A side brush hangs on a 3 mm steel shaft in a plastic tower, and this pulley drives it.

Measured from the floor:
- The belt is round, 1.5 mm, and runs at z 49.2. It comes from a 10 mm pulley at 218 rpm; the brush should make about 110 rpm at 2 mN·m.
- The shaft is knurled and ends at z 50.9. The pulley must stay on when the brush is pulled off downward with 9 N.
- The ABS tower ends at z 47.4. Its bore is 6.1 mm at the top and narrows at 0.6° a side to 6.0 mm at z 42. The shaft has no other upper bearing.
- A rib of the housing crosses above at z 51.2.

Expect dust, and grease only at assembly. Each robot has two, so 400,000 a year.

Half of 218 rpm from a 10 mm pulley means 20 mm at the belt's middle. The rest of the part follows from the missing upper bearing: I let the pulley's own hub be the journal. It runs 5.5 mm down into the tower, close under the belt's pull. It tapers at 0.6° like the bore, from 5.9 to 5.8 mm, so it has 0.2 mm of play all along.

Acetal slides well on ABS with little grease, and it moulds accurately.

The 2.94 mm bore grips the knurled shaft over 8.9 mm. When a brush is pulled off, the disc's underside, 0.1 mm above the tower, takes the pull.

From above, the disc is cored out to a 1.2 mm web with four ribs, so rim and hub cool evenly. The belt's groove forms between two slides.

The part in OpenSCAD (millimetres):

```openscad
// Brush pulley.

$fn = 96;
eps = 0.01;

DRAFT = 1;
RIB_DRAFT = 0.6;
THIN = 1.2;
RIB = 0.9;
GRIP = 0.06;
LEAD_IN = 0.3;
SHAFT_D = 3;
JOURNAL_D = 5.8;
JOURNAL_L = 5.5;
BELT_D = 1.5;
BELT_Z = 49.2;
BIG_PULLEY = 20;
PULLEY_W = 3.4;
PULLEY_LOW = BELT_Z - PULLEY_W / 2;
PULLEY_TOP = BELT_Z + PULLEY_W / 2;

function lean(high, angle = DRAFT) = abs(high) * tan(angle);

// A straight hole with a lead-in at its mouth.
module bore(d, mouth, end) {
    translate([0, 0, mouth - eps])
        cylinder(d = d, h = end - mouth + 2 * eps);
    translate([0, 0, mouth - eps])
        cylinder(r1 = d / 2 + LEAD_IN + eps, r2 = d / 2, h = LEAD_IN + eps);
}

// A rib: wide and long at its tip, and larger by its draft at the root.
module block(wide, long, root, tip, angle = RIB_DRAFT) {
    more = 2 * lean(tip - root, angle);
    translate([0, 0, root])
        linear_extrude(height = tip - root,
                       scale = [wide / (wide + more), long / (long + more)])
            square([wide + more, long + more], center = true);
}

// The groove for the round belt, d across at the cord's middle.
module belt_groove(d) {
    translate([d / 2 + 0.1, BELT_Z]) {
        circle(BELT_D / 2 + 0.1);
        translate([0, -BELT_D / 2 - 0.1])
            square([2, BELT_D + 0.2]);
    }
}

// Half section of the rim, its floor and the drafted hub.
module pulley_section() {
    rim_r = (BIG_PULLEY + 1.2) / 2;
    pocket_r = (BIG_PULLEY - BELT_D - 2 * THIN) / 2;
    hub_r = JOURNAL_D / 2;
    floor_z = PULLEY_LOW + THIN;
    deep = PULLEY_TOP - floor_z;

    difference() {
        polygon([
            [0, PULLEY_LOW - JOURNAL_L],
            [hub_r, PULLEY_LOW - JOURNAL_L],
            [hub_r + lean(JOURNAL_L, RIB_DRAFT), PULLEY_LOW],
            [rim_r, PULLEY_LOW],
            [rim_r, PULLEY_TOP],
            [pocket_r + lean(deep), PULLEY_TOP],
            [pocket_r, floor_z],
            [hub_r + lean(deep), floor_z],
            [hub_r, PULLEY_TOP],
            [0, PULLEY_TOP]
        ]);
        belt_groove(BIG_PULLEY);
    }
}

// Its long hub is the shaft's upper journal in the tower.
module brush_pulley() {
    difference() {
        union() {
            rotate_extrude()
                pulley_section();
            for (a = [0, 90])
                rotate([0, 0, a])
                    block(BIG_PULLEY - BELT_D - 1.5, RIB, PULLEY_LOW + 0.5, PULLEY_TOP - 0.4);
        }
        bore(SHAFT_D - GRIP, PULLEY_LOW - JOURNAL_L, PULLEY_TOP);
    }
}

brush_pulley();
```
